This flap steers a survey drone in both pitch and yaw from the rear of its right fin. It turns ±25° on a 3 mm carbon pin between two fixed faces 254 mm apart along the hinge; those faces are not square to the pin but lean by 10°. With the hinge's lower end as datum, the fin is 12.3 mm thick there and 9.2 mm at the upper end, and the trailing edge lies 53 and 39 mm behind the hinge. Ahead of the hinge the fin has a round cove centred on it, 7.3 mm in radius at the lower end and 5.7 mm at the upper. Bushes 4.5 mm across and 3 mm long carry the flap at each end, and the fixed faces must also stop it from sliding along the pin. A pushrod acts 55 mm up and 17 mm to the inboard side of the hinge, square to the fin, with up to 52 N at stall and full throw, through a 3 mm brass bush 2.4 mm long. Make 40 a year.

Leaning end faces are the awkward point: if the flap's slanted ends took the thrust, they would catch on a corner as it turned. A round boss at each end therefore stands proud of the flap, square to the pin and 0.9 mm from the fixed face at the axis. At the boss's 3.5 mm radius the lean uses up 0.6 mm, so about 0.3 mm of play is left.

The flap is a hollow PA12 shell, sintered with bosses and horn in one piece. Its skin is 0.9 mm, with two 1 mm ribs, about half and three quarters of the way up. The nose is rounded about the hinge and keeps its gap through ±25°.

The pin bears only in the end bushes and has a 3.4 mm bore between them. The horn is 2.4 mm thick; 52 N at its eye gives about 8 MPa there. Its upper edge lies 1.2 to 1.6 mm inside the flap, in a solid web, and the root sees under 6 MPa. With the edge 1.5 mm shallower, only the front 8 mm of its 21.5 mm would meet the flap, less than 0.1 mm deep, and behind that a slit would open to 0.3 mm. That strip would see about 27 MPa beside a notch, and if it broke, the flap would swing loose. A 4.5 mm passage lets powder out.

The model, in FreeCAD:

```python
"""Ruddervator right. x runs up the fin, y aft, and z outboard, square to the fin; the hinge's lower end lies at (24, 1482, 0)."""

import math
import FreeCAD as App
import Part
from FreeCAD import Vector

SKIN = 0.9
RIB = 1.0
SLIDE = 0.4
TRAILING_EDGE = 1.0
HINGE_D = 3
HINGE_REACH = 9
END_GAP = 1.5
HINGE_BUSH, HORN_BUSH = (3.15, 4.5, 3), (2.05, 3)  # bore, outside, length
ARM = 17
ARM_THICK = 2.4
RUDDER_HORN = 55  # along the hinge
RUDDER_PIN = -32  # where the pin begins, along the hinge from its start
FIN_LONG = 290
FIN_NOSE = (1362, 1450)
FIN_TAIL = (1532, 1568)
FIN_THICK = 0.11
FIN_FOOT = 24
FIN_HEAD = 274
RUDDER_AT = 0.68
X = Vector(1, 0, 0)
WIDE = (-2000, 2000)
ON_YZ = App.Rotation(Vector(1, 1, 1), 120)  # turns x to y, y to z and z to x


def block(x, y, z):
    """A box between two x, two y and two z."""
    return Part.makeBox(x[1] - x[0], y[1] - y[0], z[1] - z[0], Vector(x[0], y[0], z[0]))


def about(middle, size):
    return middle - size / 2, middle + size / 2


def between(ends, share):
    return ends[0] + (ends[1] - ends[0]) * share


def spline(points, steps):
    curve = Part.BSplineCurve()
    curve.interpolate(Points=points, Parameters=steps)
    return curve.toShape()


def foil(points, steps, inset):
    """A closed section from points that run from the upper trailing edge round the nose; inset gives the room inside."""
    if inset:
        line = spline(points, steps)
        points = [p + X.cross(line.tangentAt(t)) * inset for p, t in zip(points, steps)]
        points, steps = points[1:-1], steps[1:-1]
    return Part.Wire([spline(points, steps), Part.LineSegment(points[-1], points[0]).toShape()])


def fin_nose(s):
    return between(FIN_NOSE, s / FIN_LONG)


def fin_chord(s):
    return between(FIN_TAIL, s / FIN_LONG) - fin_nose(s)


def fin_half(s, at):
    """Half thickness of the NACA 0011 section at a share of the chord."""
    shape = 0.2969 * math.sqrt(at) - 0.126 * at - 0.3516 * at ** 2 + 0.2843 * at ** 3 - 0.1036 * at ** 4
    return 5 * FIN_THICK * fin_chord(s) * shape + TRAILING_EDGE / 2 * at


def fin_section(s, inset=0.0):
    roots = [0.08, 0.18, 0.3, 0.45, 0.6, 0.75, 0.87, 0.965, 1.0]
    steps = [-r for r in reversed(roots)] + [0.0] + roots
    return foil([Vector(s, fin_nose(s) + fin_chord(s) * r * r, -math.copysign(fin_half(s, r * r), r)) for r in steps], steps, inset)


def fin_body(s0, s1, inset=0.0):
    return Part.makeLoft([fin_section(s0, inset), fin_section(s1, inset)], True, True)


class Hinge:
    """A hinge line, the half thicknesses of the section at its ends, and where on it the horn stands and the pin begins."""

    def __init__(self, start, end, halves, horn, first):
        self.place = App.Placement(start, App.Rotation(X, end - start))
        self.length, self.halves, self.horn, self.first = (end - start).Length, halves, horn, first

    def put(self, shape):
        """Moves a shape drawn along x onto the hinge."""
        return shape.transformed(self.place.toMatrix())

    def zone(self, grow=0.0):
        """The round nose and all behind it."""
        ends = (-20, self.length + 20)
        r0, r1 = [between(self.halves, x / self.length) + 0.3 + grow for x in ends]
        nose = Part.makeCone(r0, r1, ends[1] - ends[0])
        nose = nose.transformed(App.Placement(Vector(ends[0], 0, 0), ON_YZ).toMatrix())
        return self.put(nose.fuse(block(ends, (0, 100), (-30, 30))).removeSplitter())

    def bore(self):
        """Clear of the pin, which bears only in its bushes."""
        return self.put(Part.makeCylinder((HINGE_D + SLIDE) / 2, self.length + HINGE_REACH - self.first, Vector(self.first, 0, 0), X))


RUDDER = Hinge(*[Vector(s, fin_nose(s) + RUDDER_AT * fin_chord(s), 0) for s in (FIN_FOOT, FIN_HEAD)],
               [fin_half(s, RUDDER_AT) for s in (FIN_FOOT, FIN_HEAD)], RUDDER_HORN, RUDDER_PIN)
THRUST_BOSS = 0.9  # from each end of the ruddervator's hinge
RUDDER_BUSHES = [(THRUST_BOSS, 1), (RUDDER.length - THRUST_BOSS, -1)]  # mouth along the hinge, and the way into the seat


def bush_bosses(hinge, bushes):
    return [hinge.put(Part.makeCylinder(HINGE_BUSH[1] / 2 + 1.25, HINGE_BUSH[2] + 1.2, Vector(along, 0, 0), X * way))
            for along, way in bushes]


def bush_seats(hinge, bushes):
    return [hinge.put(Part.makeCylinder(HINGE_BUSH[1] / 2 + 0.1, HINGE_BUSH[2] + 1.5, Vector(along - 1.5 * way, 0, 0), X * way))
            for along, way in bushes]


def horn(hinge):
    low = -ARM_THICK / 2
    corners = [(2.5, -4), (-2.4, 1.8 - ARM), (2.2, -2 - ARM), (24, -2.3)]  # its upper edge lies in the web inside the flap
    outline = Part.makePolygon([Vector(x, y, low) for x, y in corners + corners[:1]])
    arm = Part.Face(outline).extrude(Vector(0, 0, ARM_THICK))
    arm = arm.fuse(Part.makeCylinder(3, ARM_THICK, Vector(0, -ARM, low))).removeSplitter()
    arm = arm.cut(Part.makeCylinder(HORN_BUSH[1] / 2 + 0.1, ARM_THICK + 2, Vector(0, -ARM, low - 1)))
    return hinge.put(arm.transformed(App.Placement(Vector(hinge.horn, 0, 0), ON_YZ).toMatrix()))


def control_surface(hinge, body, x0, x1, ribs, bushes):
    """A hollow flap with ribs, and bosses for its bushes."""
    room = body(x0 + RIB, x1 - RIB, SKIN).common(hinge.zone(-SKIN))
    webs = [block(about(x, RIB), WIDE, WIDE) for x in ribs]
    webs.append(hinge.put(block(about(hinge.horn, ARM_THICK + 1), WIDE, WIDE)))
    room = room.cut(webs)

    flap = body(x0, x1).common(hinge.zone()).cut(room)
    flap = flap.fuse([horn(hinge)] + bush_bosses(hinge, bushes)).removeSplitter()  # the bosses stand proud, and take the thrust
    escape = hinge.put(Part.makeCylinder(4.5 / 2, hinge.length + 40, Vector(-20, 11, 0), X))  # powder escape
    return flap.cut([hinge.bore()] + bush_seats(hinge, bushes) + [escape]).removeSplitter()


result = control_surface(RUDDER, fin_body, FIN_FOOT + END_GAP, FIN_HEAD - END_GAP, [145, 210], RUDDER_BUSHES)
Part.show(result)
```
